- In a robot joint's output, clamps a bearing's inner ring on the hub and passes the gear cup's torque to the hub.
- Datum: the joint's axis; z = 0 on the hub's end face, z toward the gear.
- Bearing: bore 60 mm; its inner ring ends at z = 3, is 73.8 mm across, and must be nipped by 0.02 mm. A shim of 0.15 to 0.35 mm, nominally 0.2, is picked for each bearing.
- Gear cup: bore 20 mm; its 40 mm boss bears at z = 6. Outside the boss a thin diaphragm flexes, 0.3 mm further back.
- Eight M5 screws on a 30 mm circle clamp cup, this part and hub together. Two 3 mm pins (m6), pressed into the hub on a 32 mm circle, stand midway between screws, held to a position of 0.025.
- Torque: 200 N m when the brake holds.
- Cables pass through an 18 mm bore.
- 120 a year.

The part is a washer that works hard: it is squeezed by eight M5 screws while 200 N m pass through its faces. C45 steel stands that pressure, and the round shape is turned and parted from bar.

A 59.97 mm spigot enters the bearing's bore and centres the part. The shoulder behind it lies at z = 3.18. With the nominal 0.2 mm shim that gives the 0.02 mm of nip. The rim is 66 mm across, so it presses on the inner ring only.

Toward the gear, a 40 mm boss stands at z = 6 and matches the cup's own. The rim ends 0.5 mm lower, which leaves 0.8 mm to the diaphragm, so that it flexes without rubbing. A 19.97 mm collar, 3 mm long, centres the cup.

The screw holes are 5.5 mm. The two pin holes are reamed to 3.06 mm and held to a position of 0.025, since both pins must enter at once and then share the torque that friction doesn't carry. The hub's pins may stray by as much, and an m6 pin measures up to 3.008 mm, so the holes need 3.008 + 0.025 + 0.025 = 3.058 mm. At 3.03 mm, which is 0.028 mm less, they could jam.

The model, in CadQuery:

```python
"""Large inner retainer. The hub's end face, z = 0 in the brief, lies at z = 19.5 here."""

import cadquery as cq

LEAD_IN = 0.5
SLIP = 0.03
NIP = 0.02
SHIM = 0.2  # each ring of a crossed roller bearing is measured with its pocket, and takes the shim (0.15 to 0.35, in steps of 0.01) that gives the nip
HUB_FLANGE = 9.5
CUP_PIN = (3, 14)
CUP_PIN_PLAY = 0.06  # an m6 pin's 0.008, and the position zones of pin and hole, 0.025 each

way = 18
roller = (60, 90, 13)
boss, boss_bore = 40, 20
cup_pcd, cup_free, cup_n = 30, 5.5, 8
pin_pcd = 32

z_roller = HUB_FLANGE + roller[2]
z_cup = z_roller + 3
z_shoulder = z_roller + SHIM - NIP

spigot, rim, pilot = (roller[0] - SLIP) / 2, roller[0] / 2 + 3, (boss_bore - SLIP) / 2
z_bottom, z_rim, z_top = z_roller - 3, z_roller + 2.5, z_cup + 3

# points are (radius, z)
inner_retainer_outline = [
    (way / 2, z_bottom),
    (spigot - LEAD_IN, z_bottom),
    (spigot, z_bottom + LEAD_IN),
    (spigot, z_shoulder),
    (rim, z_shoulder),
    (rim, z_rim - 0.3),
    (rim - 0.3, z_rim),
    (boss / 2, z_rim),
    (boss / 2, z_cup),
    (pilot, z_cup),
    (pilot, z_top - 0.3),
    (pilot - 0.3, z_top),
    (way / 2, z_top),
]

retainer = (
    cq.Workplane("XZ")
    .polyline(inner_retainer_outline)
    .close()
    .revolve(360, (0, 0), (0, 1))
)

# Between two of the flexspline's screws.
pin_start = 180 / cup_n

retainer = (
    retainer.copyWorkplane(cq.Workplane("XY", origin=(0, 0, z_top)))
    .polarArray(cup_pcd / 2, 0, 360, cup_n)
    .hole(cup_free)
    .polarArray(pin_pcd / 2, pin_start, 360, 2)
    .hole(CUP_PIN[0] + CUP_PIN_PLAY)
)

result = retainer
```
